A robot's turret needs a last-resort stop that lets it turn a little past half a circle each way. The piece hangs on a 20 mm pin in the turret, in a slot 42 mm wide along the pin; 175 mm below the pin's axis the slot is 132 mm long, and its ends limit the swing. A fixed lug, whose top is 265 mm below the axis, pushes the piece sideways, and the deck lies 316 mm below the axis. Spring plungers bear on one flank 30 mm above and below the axis, and the 8 mm pins of two limit switches face it at 80 mm. At full speed it must absorb about 6.4 kJ, may be scrapped by that, and must not load the lug beyond about 150 kN. 300 a year, for dry, dusty halls.

The piece is a fuse: it should yield before the lug does. S355 bar bends steadily and costs little to replace, so the dog is a sawn length of 40 x 50 mm flat with one drilled hole, zinc-plated.

The 40 mm side leaves 1 mm each side in the slot. The 50 mm side lies in the direction of the blow and gives, at the 345 MPa of S355 this thick, a plastic moment of 345 × 40 × 50² / 4 = 8.6 kN m. Over the 90 mm between slot mouth and lug, bending starts at about 96 kN. Taking up 6.4 kJ needs 0.74 rad of bend; a test must show that the dog keeps its hold on the lug that far.

It reaches 308 mm below the pin, so it overlaps the lug by 43 mm and clears the deck. Above the pin it runs on for 92 mm, to cover the upper switch. The hole is 20.5 mm, so the dog swings freely.

The model, in CadQuery:

```python
"""Stop dog."""

import cadquery as cq

DOG_SECTION = (40, 50)
DOG_HEAD = 92
DOG_LENGTH = 308
DOG_PIN_D = 20

dog = (
    cq.Workplane("XY", origin=(0, 0, -DOG_LENGTH))
    .rect(*DOG_SECTION)
    .extrude(DOG_LENGTH + DOG_HEAD)
    .faces(">X")
    .workplane(origin=(0, 0, 0))
    .hole(DOG_PIN_D + 0.5)
)

result = dog
```
